Requirements for the block that guides one end of a track idler's axle along a slot:
- Measure outward from the flat steel side member that carries the axle. The slotted guide plate spans 4 to 16 mm; its slot is 31 mm high and open at the rear.
- The axle ends in a spigot of 19.9 mm diameter that stands 9 mm out of the side member. The block must locate on it.
- An M12 bolt passes through the block into the axle, and clamps a retaining plate against the block's outer end. That plate must stay just clear of the guide plate.
- The block slides 20 mm when the track meets a stone, and adjusting the tension moves it within a range of 90 mm in all.
- Side load up to 15 kN, toward the guide plate.
- Mud, water and little grease; it must not seize on steel. 240 a year.

Sliding on steel in mud with hardly any grease rules out a steel block, which could gall and rust fast. I use brass C360, which also mills quickly from bar.

The body is 30 mm high in the 31 mm slot, so grit has room, and 70 mm long so that it doesn't cock. A flange 50 mm high and 3.5 mm thick lies between the side member and the guide plate with 0.5 mm of play. It overlaps the slot by 9.5 mm above and below, so 15 kN spreads over 2 × 9.5 × 70 mm², or 11 MPa.

The whole block is 16.5 mm thick. That holds the retaining plate 0.5 mm off the guide plate however hard the bolt is pulled up. A 20 mm pocket, 10 mm deep, takes the spigot, so the bolt in its 13.5 mm hole only clamps. Around the pocket 5 mm of brass remains above and below.

The model, in build123d:

```python
"""Idler slider."""

from build123d import *

CLEAR = {3: 3.4, 4: 4.5, 5: 5.5, 6: 6.6, 8: 9, 10: 11, 12: 13.5, 16: 17.5}  # clearance holes, ISO 273
FORK, PLATE_T = 75, 12  # half the gap between the side plates of a track beam
SLIDER_L, SLIDER_H, SLIDER_FLANGE, SLIDER_PLAY = 70, 30, 3.5, 0.5
SPIGOT_D = 20
SPIGOT_POCKET = 10
CHEEK_T = 8
YOKE_H = 50
KEEPER_AT = FORK + 2 * PLATE_T + SLIDER_PLAY


def face_of(points):
    """A polygon. A third number rounds its corner; a negative one chamfers it."""
    with BuildSketch() as sketch:
        Polygon(*[p[:2] for p in points], align=None)
        for u, v, size in (p for p in points if len(p) > 2):
            corner = sketch.vertices().sort_by_distance((u, v))[0]
            fillet(corner, size) if size > 0 else chamfer(corner, -size)
    return sketch.sketch.face()


def slab(points, z0, z1, plane=Plane.XY, mode=Mode.ADD):
    extrude(plane.offset(z0) * face_of(points), z1 - z0, dir=plane.z_dir, mode=mode)


def block(x, y, z, r=0, place=Location(), mode=Mode.ADD):
    """A block between two values on each axis (one number: so wide about 0), with upright edges of radius r."""
    (x0, x1), (y0, y1), (z0, z1) = (sorted(v) if isinstance(v, tuple) else (-v / 2, v / 2) for v in (x, y, z))
    slab([(u, v, r) if r else (u, v) for u, v in ((x0, y0), (x1, y0), (x1, y1), (x0, y1))], z0, z1, Plane(place), mode)


def holes(d, points, z0, z1):
    with Locations(*[(u, v, (z0 + z1) / 2) for u, v in points]):
        Cylinder(d / 2, abs(z1 - z0), mode=Mode.SUBTRACT)


SLIDER_T = KEEPER_AT - FORK - CHEEK_T

with BuildPart() as slider:
    block(SLIDER_L, YOKE_H, (0, SLIDER_FLANGE))
    block(SLIDER_L, SLIDER_H, (0, SLIDER_T))
    holes(CLEAR[12], [(0, 0)], 0, SLIDER_T)
    holes(SPIGOT_D, [(0, 0)], 0, SPIGOT_POCKET)

result = slider.part
```
